A rescuer wears a 400 V lithium battery as a backpack. Its case is split upright in two halves; yours is the one toward the wearer. Datum: the split plane, at the middle of the case's foot.

At the split both halves are 318 mm wide and 482 high, with 60 mm corner radii. A sponge gasket, 2.2 mm thick when squeezed, lies centred on the plane between the rims. Your outer face lies 58 mm from the plane. Two shoulder-harness bars bear on it, and a metal plate with the 12 kg of cells bears on the inside, directly behind.

M6 screws pass through at x = +/-75, at heights 68, 160, 300 and 410, and at x = +/-17, height 160, where a tether clamp pulls with 300 N. Those at heights 68 and 410 miss the plate: they go into 18 mm plastic pillars fixed in the other half, and draw the case shut. Bars, clamp and screw heads are bedded in sealant. Rain, knocks and a cell fault must be reckoned with. 50 a year.

Harness bars and cell plate face each other through this wall, so the screws clamp it flat and the cells' weight goes straight across. The shell mainly has to close the case, and a thin one will do.

At 50 a year an injection mould wouldn't pay. I thermoform it from 3 mm sheet, which leaves about 2 mm of wall. PC-ABS is tough against knocks, and the V0 grade stops burning within seconds once a flame is gone. A failed cell's flame doesn't go so soon: it can pass 600 °C, and this sheet softens at about 110 °C. Alone, the shell can't keep a cell fire from the wearer's back. So I ask the cell plate's designer for a 1 mm mica sheet between cell plate and shell, 210 mm wide and reaching from height 79 to 399, which clears the pillars by 2 mm, with 6.6 mm holes for the six screws at heights 160 and 300, to hold the flames back while the pack is thrown off. The model still lacks this sheet. Plate and cells must move 1 mm away from the wearer to make room for it, and the 16 mm screws through the harness bars still take 7 mm of thread in the cells' case. The mica leaves the rounded edges bare, so before a pack is worn, a cell set alight in a closed trial pack must show that no flame comes through or round the sheet in that time.

The tray is only 58 mm deep, so the sheet stretches little. Its sides have 3 degrees of draft to leave the form. The outer edge is rounded to 52 mm, which keeps the sheet from thinning in a sharp corner and leaves nothing hard against the wearer. The face stays flat over all ten screws.

The rim is trimmed 1.1 mm short of the split plane, half the squeezed gasket. The holes are 6.6 mm, which lets the M6 screws find their threads.

CAD program (FreeCAD, mm):

```python
"""Pack back. Y runs toward the wearer, with the split plane at y = 32; Z is the height over the foot."""

import math
import FreeCAD as App
import Part
from FreeCAD import Vector


def tan(angle):
    return math.tan(math.radians(angle))


SIDES = (-1, 1)
DRAFT = 3
PACK_W, PACK_H, PACK_D, PACK_SEAM, PACK_CORNER_R, PACK_EDGE_R, PACK_WALL = 318, 482, 180, 32, 60, 52, 2
PACK_GAP = 2.2
HARNESS_X = 75
CLEAT_SCREW_X = 17
CELL_SCREW_Z = (160, 300)
PILLAR_Z = (68, 410)
CLEAT_Z = CELL_SCREW_Z[0]


def pack_outline(y, spread):
    """The pack's rounded outline at a depth y, grown by spread."""
    x, z = PACK_W / 2 + spread, PACK_H / 2 + spread
    r = PACK_CORNER_R + spread
    k = r * (1 - math.sqrt(0.5))

    def at(px, pz):
        return Vector(px, y, PACK_H / 2 + pz)

    return Part.Wire([
        Part.LineSegment(at(-x + r, -z), at(x - r, -z)).toShape(),
        Part.Arc(at(x - r, -z), at(x - k, -z + k), at(x, -z + r)).toShape(),
        Part.LineSegment(at(x, -z + r), at(x, z - r)).toShape(),
        Part.Arc(at(x, z - r), at(x - k, z - k), at(x - r, z)).toShape(),
        Part.LineSegment(at(x - r, z), at(-x + r, z)).toShape(),
        Part.Arc(at(-x + r, z), at(-x + k, z - k), at(-x, z - r)).toShape(),
        Part.LineSegment(at(-x, z - r), at(-x, -z + r)).toShape(),
        Part.Arc(at(-x, -z + r), at(-x + k, -z + k), at(-x + r, -z)).toShape(),
    ])


def pack_body(wall, past=0):
    """The back half; with a wall, the room inside it, which runs on past the seam."""
    spread = past * tan(DRAFT) - wall
    start, end = PACK_SEAM - past, PACK_D / 2 - wall
    body = Part.makeLoft([
        pack_outline(start, spread),
        pack_outline(end, spread - (end - start) * tan(DRAFT)),
    ], True, True)
    rim = [e for e in body.Edges if abs(e.CenterOfMass.y - end) < 0.01]
    return body.makeFillet(PACK_EDGE_R - wall, rim)


PACK_SCREWS = [(side * HARNESS_X, z) for z in (*CELL_SCREW_Z, *PILLAR_Z) for side in SIDES]
CLEAT_SCREWS = [(side * CLEAT_SCREW_X, CLEAT_Z) for side in SIDES]

part = pack_body(0).cut(pack_body(PACK_WALL, 8))

# Half of the gap at the seam
part = part.cut(Part.makeBox(PACK_W + 20, 20, PACK_H + 20,
                             Vector(-PACK_W / 2 - 10, PACK_SEAM + PACK_GAP / 2 - 20, -10)))

for x, z in PACK_SCREWS + CLEAT_SCREWS:
    part = part.cut(Part.makeCylinder(6.6 / 2, 5, Vector(x, PACK_D / 2, z), Vector(0, -1, 0)))

result = part
Part.show(result)
```
